Each track of a wall crawler rolls about three hinges in line. This piece is the frame's half of one hinge; 12 are needed a year, for outdoor use.

Distances are from the pin's axis:
- Frame rail: flat face 30 mm away, with a groove 12 wide and 2.5 deep level with the pin and parallel to it. Six M5 screws come through the rail at 0 and ±21 along the pin, 20.5 above and below it.
- Pin 12 mm, in two flanged plastic bushes of 14 mm outside diameter, 11 long under a 1 mm flange.
- Track's fork: 60 long along the pin, gap 27.4, outer radius 15 towards the rail. The gap's floor lies 22.3 beyond the pin.
- Roll must stop positively at ±10°.
- Up to 2.7 kN across the pin in a fall.

The hinge must also be the stop, so the tongue runs on past the pin. Its square nose ends at 20 mm and is 30 mm high. At 10° its corner reaches 20 cos 10° + 15 sin 10° = 22.3 mm and meets the fork's floor.

The tongue is 25 mm wide. With two 1 mm bush flanges it leaves 0.4 mm of play in the fork. The eye keeps 8 mm of metal above and below the bushes.

A key 11.96 mm wide fits the rail's groove and lines this hinge up with the others. The foot is 8 mm thick, 1.6 times the M5 thread. Between the screw rows it steps up to 13.5 mm, which still clears the fork's round end by 1.5 mm. There a 2.7 kN side load bends the tongue with 2,700 × 16.5 / 3,750 = 12 MPa.

Milled from 6061-T6 bar, tongue first, then the key.

The part in CadQuery (millimetres):

```python
"""Hinge lug."""

import cadquery as cq

FIT = 0.04
LEAD_IN = 0.5
BUSH_D = 14
FORK_H = 30
TONGUE_W = 25
NOSE = 20
LUG_L, LUG_H, LUG_T, LUG_STEP, LUG_REACH, LUG_SCREW_Y, LUG_SCREW_Z = 63, 52, 8, 13.5, 30, 21, 20.5
LUG_KEY_W = 12
LUG_KEY_H = 2

back = cq.Workplane("XY", origin=(-LUG_REACH, 0, 0))
step = back.box(LUG_STEP, FORK_H, LUG_L, centered=(False, True, True))
tongue = back.box(LUG_REACH + NOSE, FORK_H, TONGUE_W, centered=(False, True, True))
key = back.box(LUG_KEY_H, LUG_KEY_W - FIT, LUG_L, centered=(False, True, True)).translate((-LUG_KEY_H, 0, 0))

lug = (
    back.box(LUG_T, LUG_H, LUG_L, centered=(False, True, True))
    .edges("|X")
    .fillet(2)
    .union(step)
    .union(tongue)
    .union(key)
)
lug = lug.faces("<X").edges().chamfer(LEAD_IN)

# A seat with its lead-in.
bore = cq.Workplane("XY").circle(BUSH_D / 2).extrude(TONGUE_W / 2, both=True)
lug = lug.cut(bore).edges(cq.selectors.RadiusNthSelector(-1)).chamfer(LEAD_IN)

screws = (
    cq.Workplane("YZ", origin=(-LUG_REACH, 0, 0))
    .rarray(2 * LUG_SCREW_Z, LUG_SCREW_Y, 2, 3)
    .circle(5 / 2)
    .extrude(LUG_T)
)
result = lug.cut(screws)
```
